- The main plate of a router's cross carriage: guide blocks behind it, vertical rails in front.
- Datum: y = 0 on the spindle's middle plane, z = 0 at the beam's underside.
- Rear: four size 25 blocks at y = ±88, z = 31 and 172, each with M6 threads on 35 x 35.
- Front: two flat rail supports, 31.75 wide, at y = ±88, with M6 screws every 60 from z = 15 to 555. They must lie flat, partly over the block screws.
- Front, low: a bearing block with M6 screws at y = ±42, z = 15.9.
- Side plates at y = ±136.5, with M8 screws at z = 310, 400 and 490. A top plate at z = 585, with M8 screws at y = ±32 and ±62.
- Load: 1,000 N at the cutter, 362 mm below the blocks' middle.
- Moves at 45 m/min. One per machine, 40 a year.

Everything on the carriage refers to this plate, so it must be flat and light. I mill it from 31.75 mm aluminium 6061-T6, 3.2 mm off each face, to 273 x 590 x 25.4. Stock of 25.4 would leave nothing to mill, and rolled plate can be bowed by some tenths, which would strain the guides. The finished plate weighs about 11 kg; in steel it would be 32, all of it to be accelerated.

The cut's moment is 362 N m. Across the top row of block screws 217 mm of width is left, and 362,000 / (217 x 25.4² / 6) is 16 MPa.

The block screws go in from the front. Their counterbores are 7 mm deep for 6 mm heads, so the rail supports lie flat over them; the blocks must therefore be screwed on first. The rail screws have M6 threads right through.

The thickness also leaves 8.7 mm of metal on each side of the M8 threads in the edges. These are 18 deep at the sides and 20 at the top, more than two diameters, as aluminium needs. The plate is anodised.

CAD program (CadQuery, mm):

```python
"""Carriage plate."""

import cadquery as cq

PLATE_25 = 25.4
PAD_BAR = 12.7
BEDDING = 3
PAD = PAD_BAR + BEDDING
CLEAR = {3: 3.4, 4: 4.5, 5: 5.5, 6: 6.6, 8: 9, 10: 11, 12: 13.5}
PITCH = {3: 0.5, 4: 0.7, 5: 0.8, 6: 1, 8: 1.25, 10: 1.5, 12: 1.75, 20: 2.5}
SINK_D, SINK_DEEP = 11, 7  # counterbore for M6 cap screws
RAIL_PITCH = 60
GUIDE_H = 40
BLOCK_GRID = 35
Y_RAIL_Z = (31, 172)
CARRIAGE_BACK = -PAD - GUIDE_H
CARRIAGE_FRONT = CARRIAGE_BACK - PLATE_25
CARRIAGE_HALF, CARRIAGE_Z, GUIDE_Y = 136.5, (-5, 585), 88
Z_RAIL_L = 580
Z_RAIL_MID = 285
FOOT_BLOCK = (50.8, 104, 31.75)
FOOT_BLOCK_SCREW = 42
TOP_SCREW_Y = (-62, -32, 32, 62)
SIDE_SCREW_Z = (310, 400, 490)
SIDES = (-1, 1)  # right, left


def half(size, middle=0):
    return middle - size / 2, middle + size / 2


def row(length, pitch, middle=0):
    """As many evenly spaced places as the length takes."""
    count = round(length / pitch)
    return [middle + pitch * (k - (count - 1) / 2) for k in range(count)]


def square(a, b=None, centres=((0, 0),)):
    """The corners of an a x b pattern about each centre."""
    return [(u + du, v + dv) for u, v in centres for du in half(a) for dv in half(b or a)]


def tapped(plate, face, centres, d, deep):
    """Blind threads from an edge face, with three pitches of core hole under them."""
    return (
        plate.faces(face)
        .workplane(origin=(CARRIAGE_MID, 0, 0))
        .pushPoints(centres)
        .hole(d, deep)
        .pushPoints(centres)
        .hole(round(d - PITCH[d], 1), deep + 3 * PITCH[d])
    )


Y_BLOCK_AT = [(s * GUIDE_Y, z) for z in Y_RAIL_Z for s in SIDES]
Z_RAIL_HOLES = [(s * GUIDE_Y, z) for s in SIDES for z in row(Z_RAIL_L, RAIL_PITCH, Z_RAIL_MID)]
FOOT_BLOCK_HOLES = [(s * FOOT_BLOCK_SCREW, FOOT_BLOCK[2] / 2) for s in SIDES]
CARRIAGE_MID = CARRIAGE_BACK - PLATE_25 / 2


def make_carriage_plate():
    plate = (
        cq.Workplane("XY", origin=(CARRIAGE_FRONT, 0, CARRIAGE_Z[0]))
        .box(PLATE_25, 2 * CARRIAGE_HALF, CARRIAGE_Z[1] - CARRIAGE_Z[0], centered=(False, True, False))
        .faces("<X")
        .workplane(origin=(0, 0, 0))
        .pushPoints(square(BLOCK_GRID, centres=Y_BLOCK_AT))
        .cboreHole(CLEAR[6], SINK_D, SINK_DEEP)
        .pushPoints(Z_RAIL_HOLES + FOOT_BLOCK_HOLES)
        .hole(6)
    )
    plate = tapped(plate, ">Z", [(0, y) for y in TOP_SCREW_Y], 8, 20)
    for side in ("<Y", ">Y"):
        plate = tapped(plate, side, [(0, z) for z in SIDE_SCREW_Z], 8, 18)
    return plate


result = make_carriage_plate()
```
